A coil spring, 20 across, presses the squeegee of a floor scrubber onto the floor, and this piece gives the spring's upper end something to push against. It mounts on the flat top of an aluminium block 60 wide: from the block's rear edge on its centre line, two M6 threads lie 9 ahead and 18 to either side, the spring stands 28 behind, level with that top, and its seat is an M8 screw. A bearing flange 30 across is centred 56 ahead; the spring can push up with at most 300 N, the place is wet, and 400 are needed a year.

The spring stands beyond the block, so the piece is a short cantilever. A flat plate of S235, 4 thick, laser-cut and powder-coated, is enough. The worst place is across the two screw holes, where 43 of its 56 width remain: 300 × 37 / (43 × 4² / 6) = 97 MPa. Toward the spring it narrows to 30, since the bending fades there and the 20 mm coil needs no more.

Ahead it reaches 30 over the block, 11 short of the bearing's flange. That length matters because the plate tips about its front edge. With 21 between the screws and that edge, each M6 screw carries 300 × 58 / 21 / 2 = 414 N; a plate that ended just past the screws would load them several times as much.

The holes are 6.6 for the two screws and 9 for the spring's seat.

CAD program (CadQuery, mm):

```python
"""Spring plate. x runs ahead, with the block's rear edge at x = 54 and its centre line at y = 0; z = 0 is the block's top."""

import cadquery as cq

SIDES = (-1, 1)  # right, left
CLEAR = {3: 3.4, 4: 4.5, 5: 5.5, 6: 6.6, 8: 9, 10: 11}
YOKE_X = (54, 132)
TRAIL_T = 4
TRAIL_SPRING_X = 26

YOKE_SCREWS = [(YOKE_X[0] + 9, s * 18) for s in SIDES]

plate = (
    cq.Workplane("XY")
    .polyline([
        (TRAIL_SPRING_X - 15, 15),
        (YOKE_X[0], 28),
        (YOKE_X[0] + 30, 28),
        (YOKE_X[0] + 30, -28),
        (YOKE_X[0], -28),
        (TRAIL_SPRING_X - 15, -15),
    ])
    .close()
    .extrude(TRAIL_T)
)
plate = plate.edges("|Z").filter(lambda e: abs(e.Center().x - YOKE_X[0]) < 0.1).fillet(10)
plate = plate.edges("|Z and <X").fillet(12)
plate = plate.edges("|Z and >X").fillet(5)

result = (
    plate.faces(">Z")
    .workplane(origin=(0, 0, TRAIL_T))
    .pushPoints(YOKE_SCREWS)
    .hole(CLEAR[6])
    .faces(">Z")
    .workplane(origin=(0, 0, TRAIL_T))
    .pushPoints([(TRAIL_SPRING_X, 0)])
    .hole(CLEAR[8])
)
```
